- Toothed ring that drives a rubber track by the lugs on its inner face.
- Datum: the axis, and the track's middle plane.
- Track: 40 mm pitch, 13 sections to a turn. Its inner face runs on a 159 mm circle, carried by a disc on each side of this ring. The discs are 25 apart.
- Lugs: 18 high, 22 wide, and 25 long at the root, tapering to 7 at the tip.
- Hub flange inside the ring: 72 mm diameter, 25 wide.
- The outer disc has thirteen M4 clearance holes on a circle of 132; the inner one has eight on a circle of 100.
- Peak torque 85 N m, a pull of 1,026 N. One lug may take it all for a moment.
- Grit and mud wear it, so it has to be replaceable by itself.
- Yearly need: 100.

The ring wears and takes the full pull, so it is steel: S355 plate, 25 mm thick to fill the gap between the discs. A laser cuts the whole tooth form, and no gear cutting is needed.

Each tooth is a 14 mm round head on an 11 mm stem. The head's centre lies on a circle of 151, so it pushes the lug close to its root, where the rubber is stiffest. Heads are trimmed to 159 mm, level with the discs. The root circle of 118 leaves 2.5 mm under the lug tips.

With 1,026 N on one tooth and a lever of 18.5 mm, the stem sees 19 N m on 504 mm³, under 40 MPa.

M4 threads, 12 deep, go in from both faces on the discs' two circles. The outer thirteen lie one under each tooth and leave 3.5 mm of stem on either side. The 72.3 mm bore drops over the hub flange.

CAD program (CadQuery, mm):

```python
"""Sprocket. Steel tooth ring on the hub's flange, screwed between disc and cover"""

import math
import cadquery as cq

CUT_PLAY = 0.3  # on the diameter of a laser-cut pilot hole
WHEEL_D = 159
LUG_GAP = 25
GAP = LUG_GAP / 2
TEETH = 13
TOOTH_SCREW_CIRCLE = 132
TOOTH_D, TOOTH_CIRCLE, TOOTH_STEM, ROOT_D, ROOT_R, RING_THREAD = 14, 151, 11, 118, 3, 12
HUB_D = 72
DISC_SCREWS = 8
DISC_CIRCLE = 100


def ring_of(circle_d, count, start=0):
    """Points evenly spaced on a circle."""
    angles = [math.radians(start + 360 * k / count) for k in range(count)]
    return [(circle_d / 2 * math.cos(a), circle_d / 2 * math.sin(a)) for a in angles]


TOOTH_HOLES = ring_of(TOOTH_SCREW_CIRCLE, TEETH)
DISC_HOLES = ring_of(DISC_CIRCLE, DISC_SCREWS)


def sprocket_outline():
    """Round heads that bear on the lugs at their roots."""
    base = cq.Workplane("XY", origin=(0, 0, -GAP))
    stem_length = TOOTH_CIRCLE / 4  # from inside the root circle to the head's centre
    return (
        base.circle(ROOT_D / 2)
        .extrude(LUG_GAP)
        .polarArray((TOOTH_CIRCLE - stem_length) / 2, 0, 360, TEETH)
        .rect(stem_length, TOOTH_STEM)
        .extrude(LUG_GAP)
        .pushPoints(ring_of(TOOTH_CIRCLE, TEETH))
        .circle(TOOTH_D / 2)
        .extrude(LUG_GAP)
        .intersect(base.circle(WHEEL_D / 2).extrude(LUG_GAP))
        .edges("|Z")
        .filter(lambda e: math.hypot(e.Center().x, e.Center().y) < TOOTH_CIRCLE / 2)
        .fillet(ROOT_R)
    )


# the stem rectangles end at the head centres
def stem_centre_radius(length):
    return TOOTH_CIRCLE / 2 - length / 2


def sprocket_outline():
    """Round heads that bear on the lugs at their roots."""
    base = cq.Workplane("XY", origin=(0, 0, -GAP))
    stem_length = TOOTH_CIRCLE / 4
    return (
        base.circle(ROOT_D / 2)
        .extrude(LUG_GAP)
        .polarArray(stem_centre_radius(stem_length), 0, 360, TEETH)
        .rect(stem_length, TOOTH_STEM)
        .extrude(LUG_GAP)
        .pushPoints(ring_of(TOOTH_CIRCLE, TEETH))
        .circle(TOOTH_D / 2)
        .extrude(LUG_GAP)
        .intersect(base.circle(WHEEL_D / 2).extrude(LUG_GAP))
        .edges("|Z")
        .filter(lambda e: math.hypot(e.Center().x, e.Center().y) < TOOTH_CIRCLE / 2)
        .fillet(ROOT_R)
    )


sprocket = sprocket_outline().faces(">Z").workplane().hole(HUB_D + CUT_PLAY)
for face, holes in ((">Z", TOOTH_HOLES), ("<Z", DISC_HOLES)):
    sprocket = (
        sprocket.faces(face)
        .workplane(origin=(0, 0, 0))
        .pushPoints(holes)
        .cboreHole(3.3, 4, RING_THREAD, RING_THREAD + 3)
    )

result = sprocket
```
